The brush arms of a bus washer are rectangular tubes, 74 by 114 mm inside, mitred and welded at bends of 55° and 60°. At a bend, a moment of up to 1.8 kN m from the hanging brush turns partly into twist and tries to push the tube out of square. This part holds the section in shape.

It stands square across the bore, with its far face 32 mm short of the point where the two axes meet. The tube's short wall ends up to 23 mm short of that point, and the part is welded in through this open end. Zinc, and later water, must pass it. Yearly need: 960.

Only 9 mm lies between the far face and the end of the short wall. A 6 mm plate fits there and leaves about 3 mm for the weld. S235 matches the tube, and laser cutting suits a flat piece needed 960 times a year.

The plate is 72 by 112 mm. In a tube of exact size it has 1 mm at top and bottom, and 1 mm on each side. It needs that much: a tube may come about 1 mm lower and 0.8 mm narrower, with each wall 0.3 mm thicker, which leaves only 72.6 by 112.4 mm inside. A plate of 73 by 113.8 mm would then be 1.4 mm too high and 0.4 mm too wide. The weld bridges the gaps of about 1 mm.

Corners cut back by 15 mm clear the tube's inner radii. Together with a 30 mm hole in the middle, they let zinc and water through while leaving a closed frame of plate. The stress at such a corner can't be had from a simple sum, so the first arm needs a proof load.

The model, in CadQuery:

```python
"""Arm rib."""

import cadquery as cq

THIN_PLATE = 6
ARM_W, ARM_H = 80, 120
ARM_TUBE = (ARM_W, ARM_H, 3)
PLAY = 2  # in width and height, for the tube's tolerances; the plate is welded in before zinc and paint
SNIPE = 15

width, height, wall = ARM_TUBE
result = (
    cq.Workplane("XY")
    .rect(width - 2 * wall - PLAY, height - 2 * wall - PLAY)
    .extrude(THIN_PLATE)
    .edges("|Z")
    .chamfer(SNIPE)
    .faces(">Z")
    .workplane(origin=(0, 0, THIN_PLATE))
    .hole(2 * SNIPE)  # with the corners, it lets zinc and water through
)
```
